On a vacuum lifter, suction comes down a hollow spindle and must be shared among four cup hoses below. The part that shares it also holds the spindle to the turning frame.

- Datum: centre of its top face, which lies against the underside of the frame's 5 mm steel plate.
- The spindle's nose, 19.9 mm across, reaches 9 mm below the datum. It carries an O-ring of 2 mm cord, centred 4.5 mm down.
- Four M8 screws come from above on a 40 mm square and reach 14 mm below the datum. They clamp spindle and plate.
- Load: 0.8 kN of hanging weight with 59 N m of tilt.
- Four G1/8 fittings, 13 mm across flats, for 8 mm hose.
- Room: 37 mm down to a beam, and 110 mm in x between two steel webs; open towards ±y.
- Quantity: 10 a year.

Making this block the nut for the four screws saves loose nuts in a space that no spanner reaches easily. It is milled from 6061 plate, 56 x 56 x 26, which leaves 11 mm above the beam.

The M8 threads run right through. Tilt and weight pull about 1.2 kN on the worst screw, when the load tilts along the square's diagonal, and 14 mm of thread in aluminium is ample for that.

A 20 mm bore, 20 mm deep, takes the nose. Its mouth is countersunk so that the O-ring slides in without being cut.

The webs close off ±x, so two ports open on each y face, 16 mm apart. A 13 mm hexagon is 15 mm over its corners, so neighbouring fittings just pass each other as they are screwed in. The ports lie 16 mm down. Their 8.8 mm drillings pass 2.6 mm below the nose's end and break into the central bore, so the nose blocks none of them.

The part in CadQuery (millimetres):

```python
"""Manifold."""

import cadquery as cq

G8 = 9.73
G8_CORE = 8.8
SPINDLE_SCREW = 20
NOSE_D = 20
MANIFOLD_W, MANIFOLD_H, MANIFOLD_PORT_X, MANIFOLD_PORT_Z, MANIFOLD_BORE_H = 56, 26, 8, 16, 20
STEM_BORE = G8_CORE

body = (
    cq.Workplane("XY")
    .rect(MANIFOLD_W, MANIFOLD_W)
    .extrude(-MANIFOLD_H)
    .faces(">Z")
    .workplane()
    .cskHole(NOSE_D, NOSE_D + 2, 90, depth=MANIFOLD_BORE_H)
    .faces(">Z")
    .workplane(origin=(0, 0, 0))
    .rarray(2 * SPINDLE_SCREW, 2 * SPINDLE_SCREW, 2, 2)
    .hole(8)
)

ports = (
    cq.Workplane("XZ", origin=(0, MANIFOLD_W / 2, -MANIFOLD_PORT_Z))
    .pushPoints([(-MANIFOLD_PORT_X, 0), (MANIFOLD_PORT_X, 0)])
)
threads = ports.circle(G8 / 2).extrude(8)
stems = (
    cq.Workplane("XZ", origin=(0, MANIFOLD_W / 2, -MANIFOLD_PORT_Z))
    .pushPoints([(-MANIFOLD_PORT_X, 0), (MANIFOLD_PORT_X, 0)])
    .circle(STEM_BORE / 2)
    .extrude(MANIFOLD_W)
)

result = body.cut(threads).cut(threads.mirror("XZ")).cut(stems)
```
